A raised cover protects the middle of a mine robot's thin steel side panel from knocks, and comes off first when the battery behind it is changed; 60 a year are needed, for wet, dusty air that may hold firedamp. From the body's datum on the belly, with x toward the nose, heights upward and depth out from the panel's face, M4 threads lie behind the panel at x = −72 and 95, each at heights 48 and 283 mm. The deck's top is at 305; the belly runs level from x = −68 forward and slants up from there to height 78 at x = −115; and a fairing begins at x = 106. A pale band will be glued across the cover, from heights 128 to 240 at x = −100 to heights 87 to 214 at x = 105.

At 60 a year a mould for a shell of this size wouldn't pay, so it is printed in ASA, which stands weather, and painted. Bare or under common paint, its face of some 58,000 mm² could hold a charge that lights firedamp; IEC 60079-0 allows 10,000 in mines without a guard. So the paint is a dissipative one, under 1 Gohm, and runs on into the screws' wells, where the screws lead the charge to the steel body.

The shell is 205 mm long with 3 mm walls. Its flat middle facet stands 20 mm off the panel and follows the band's slanting edges, so the band lies on one plane. From there the faces slope back toward the panel above and below, and knocks glance off. The lower edge hooks 19 mm in under the belly, and the rear corner is cut along the belly's slant.

Four solid 13 mm bosses carry the screws. Each head sits in an 8.5 mm well, 7 mm from the panel, so short screws do and the heads are out of harm's way.

Eighteen upright slots, 6 mm wide, let air pass over the panel behind the shell. They don't empty its foot: the lowest end at height 34 and the floor inside lies at 3, so with slots alone wet dust would gather 31 mm deep. Four 6 mm drain holes through the lower face, at x = −60, −8, 44 and 95, let it out. Their middles lie at height 5, so they cut 1 mm into the floor and leave no sill.

The part in CadQuery (millimetres):

```python
"""Far cover."""

import cadquery as cq

CLEAR = {3: 3.4, 4: 4.5, 5: 5.5, 6: 6.6, 8: 9, 10: 11, 12: 13.5, 16: 17.5}
TOP = 303
DECK_T = 2
STEP_X, STEP_RUN, STEP_H = -68, 47, 78
DECK_TOP = TOP + DECK_T
RIB_X = (-72, 95)
COVER_X, COVER_RISE, COVER_WALL, COVER_SEAT = (-100, 105), 20, 3, 7
BAND = ((128, 240), (87, 214))  # lower and upper edge, at the cover's two ends
COVER_SCREWS = [(x, z) for x in RIB_X for z in (48, 283)]
COVER_DRAINS, DRAIN_D = [(x, 5) for x in (-60, -8, 44, 95)], 6  # they cut 1 into the floor, and leave no sill
LOUVRE_X, LOUVRE_W = range(-30, 83, 14), 6


def loft(section, start, end):
    """A ruled solid along x between the sections at start and end."""
    return (
        cq.Workplane("YZ", origin=(start, 0, 0))
        .polyline(section(start)).close()
        .workplane(offset=end - start)
        .polyline(section(end)).close()
        .loft(ruled=True)
    )


def holes(top, points, d, depth):
    """Cylinders that reach down by depth from the height top."""
    return cq.Workplane("XY", origin=(0, 0, top)).pushPoints(points).circle(d / 2).extrude(-depth)


def band_edge(x, edge):
    """The height of the band's lower (0) or upper (1) edge."""
    return BAND[0][edge] + (BAND[1][edge] - BAND[0][edge]) * (x - COVER_X[0]) / (COVER_X[1] - COVER_X[0])


def make_middle_cover(far=False):
    """A faceted shell that stands on the panel and hooks under the belly; y is height, and the far cover's depth out from the panel runs along -z."""
    top, rise, wall = DECK_TOP + COVER_WALL, COVER_RISE, COVER_WALL
    slant = STEP_RUN / STEP_H

    def skin(x):
        return [(top, 0), (top, 6), (band_edge(x, 1), rise), (band_edge(x, 0), rise), (12, 10), (-10, 0), (-10, -19), (-0.3, -19), (-0.3, 0)]

    def room(x):
        return [(top - wall, -1), (top - wall, 3.5), (band_edge(x, 1), rise - wall), (band_edge(x, 0), rise - wall), (13, 7), (3, 2.5), (3, -1)]

    def corner(shift):
        points = [(STEP_X + shift + 20 * slant, -20), (STEP_X + shift - 100 * slant, 100), (-160, 100), (-160, -20)]
        return cq.Workplane("XY").polyline(points).close().extrude(30, both=True)

    hollow = (
        loft(room, COVER_X[0] + wall, COVER_X[1] - wall)
        .cut(corner(wall + 0.5))
        .cut(holes(rise, COVER_SCREWS, 13, rise + 1))
    )
    part = loft(skin, *COVER_X).cut(corner(0)).cut(hollow)
    for x in LOUVRE_X:
        for low, high in ((34, band_edge(x, 0) - 14), (band_edge(x, 1) + 14, top - 11)):
            part = part.cut(
                cq.Workplane("XY").center(x, (low + high) / 2).slot2D(high - low, LOUVRE_W, 90).extrude(rise)
            )
    part = (
        part.cut(holes(rise, COVER_SCREWS, CLEAR[4], rise))
        .cut(holes(rise, COVER_SCREWS, 8.5, rise - COVER_SEAT))
        .cut(holes(rise, COVER_DRAINS, DRAIN_D, rise))
    )
    return part.mirror("XY") if far else part


result = make_middle_cover(far=True)
```
